- Purpose: carries the moving end of a large cable chain out to the side of a slide.
- Datum: the outer face of a rib under the slide, x outward, on the chain's line.
- Slide: 25 mm aluminium plate with a flat underside, free to be tapped. Its side edge is at x = 44; its rear edge is 35 mm behind the chain's line.
- Chain bracket: 141 mm in x, 50 mm wide, 4 mm thick, centred at x = 189, with M5 screws at x = 134 and 244. It seats level with the slide's underside, and the chain stands above it.
- Load: chain and hose, about 40 N, at up to 3 m/s².
- Damp air.
- 20 a year.

Since the chain's seat is level with the slide's underside, a flat bar screwed under the slide reaches it with no bend. It is laser-cut from 8 mm S235, 261 x 80 mm, then drilled, tapped and painted. It starts 3 mm from the rib and ends under the chain's outer side.

Two M6 screws, 34 mm apart, stand 18 mm from the rib. The bar is weakest across their holes: 40 N x 171 mm / 710 mm³ gives about 10 MPa, and the outer end sinks by about 0.2 mm.

Eight millimetres is also enough for the chain's M5 threads. A 10 mm screw leaves 6 mm in the steel after the bracket, so there are no nuts below.

CAD program (CadQuery, mm):

```python
"""Outrigger. x = 0 is the line of its two M6 screws, 18 mm out from the rib's face; z = 0 is its upper face, against the slide."""

import cadquery as cq


def pair(half, middle=0):
    return [middle - half, middle + half]


CLEAR = {3: 3.4, 4: 4.5, 5: 5.5, 6: 6.6, 8: 9, 10: 11, 12: 13.5, 16: 17.5, 20: 22, 45: 46}
BIG_CHAIN_WIDE = 150
DUCT_X = 285
OUTRIGGER_X = 114
OUTRIGGER_W, OUTRIGGER_T, OUTRIGGER_TAIL = 80, 8, -15
OUTRIGGER_HOLES = [(0, y) for y in pair(17)]

out = DUCT_X - OUTRIGGER_X
ends = (OUTRIGGER_TAIL, out + BIG_CHAIN_WIDE / 2)
foot_holes = [(x, 0) for x in pair(BIG_CHAIN_WIDE / 2 - 20, out)]

outrigger = (
    cq.Workplane("XY")
    .center(sum(ends) / 2, 0)
    .rect(ends[1] - ends[0], OUTRIGGER_W)
    .extrude(-OUTRIGGER_T)
    .edges("|Z")
    .fillet(5)
    .faces(">Z")
    .workplane(origin=(0, 0, 0))
    .pushPoints(OUTRIGGER_HOLES)
    .hole(CLEAR[6])
    .faces(">Z")
    .workplane(origin=(0, 0, 0))
    .pushPoints(foot_holes)
    .hole(5)
)

result = outrigger
```
